In a miniature air gripper, two of these lie back to back in one hard-anodised 8 mm bore, and air at up to 8 bar enters between them to push each 5.25 mm outward against a lever, with 40 N. Measured from the bore's middle, the air hole is 1.6 mm wide and centred at zero, the bore's wall is whole only as far as 7.6 mm, and the lever's flat face, 4.3 mm wide, waits at 7.5 mm and turns 27° about a pivot at 7 mm, 11.5 mm below the axis. Each carries a soft 6 × 1 mm O-ring, runs greased for 2 million strokes, and must let air in when both are home; 4,000 are made a year.

Acetal slides well on a hard-anodised bore and cannot score it, and the whole piece turns from bar in one chucking. A diameter of 7.92 mm leaves 0.08 mm of play for the coating and for swelling.

The O-ring has little room. Its groove starts 0.8 mm from the middle, right at the air hole's edge, and ends at 2.0 mm; after the full stroke that is 7.25 mm, still inside the whole wall. The 6.35 mm root squeezes the stretched ring by about 15%.

A boss 3 mm across and 0.2 mm high keeps the two inner faces 0.4 mm apart, so air can enter at rest.

The nose is a dome of 5.5 mm radius. As the lever turns, the contact moves off centre by 5.5 × sin 27° = 2.5 mm, and the dome reaches 3.55 mm, so its edge never digs in. It touches on a small spot and will bed in, so wear needs a test.

The part in CadQuery (millimetres):

```python
"""Piston. Piston with seal groove and domed nose, along z from its inner end."""

from math import sqrt
import cadquery as cq

PISTON_D, PISTON_L, PISTON_EDGE = 7.92, 7.5, 0.15  # play for the bore's coat and the acetal's swell
BOSS_D, BOSS_H = 3, 0.2  # keeps the inlet open at rest
FLANGE_T, GROOVE_W, GROOVE_D = 0.6, 1.2, 6.35  # root h8; 15% squeeze keeps the ring on the coated bore under side load
NOSE_R, NOSE_H = 5.5, 1.3
GROOVE_Z = BOSS_H + FLANGE_T
NOSE_BASE_R = sqrt(NOSE_H * (2 * NOSE_R - NOSE_H))

crown_z = PISTON_L - NOSE_H
piston = (
    cq.Workplane("XY", origin=(0, 0, BOSS_H))
    .circle(PISTON_D / 2)
    .extrude(crown_z - BOSS_H)
    .edges("%CIRCLE")
    .chamfer(PISTON_EDGE)
)
boss = cq.Workplane("XY").circle(BOSS_D / 2).extrude(BOSS_H)

# Seal groove
groove = (
    cq.Workplane("XY", origin=(0, 0, GROOVE_Z))
    .circle(PISTON_D)
    .circle(GROOVE_D / 2)
    .extrude(GROOVE_W)
)

# Nose
mid_r = NOSE_BASE_R / 2
mid_z = PISTON_L - NOSE_R + sqrt(NOSE_R**2 - mid_r**2)
nose = (
    cq.Workplane("XZ")
    .moveTo(0, PISTON_L)
    .lineTo(0, crown_z)
    .lineTo(NOSE_BASE_R, crown_z)
    .threePointArc((mid_r, mid_z), (0, PISTON_L))
    .close()
    .revolve(360, (0, 0, 0), (0, 1, 0))
)

result = piston.union(boss).cut(groove).union(nose)
```
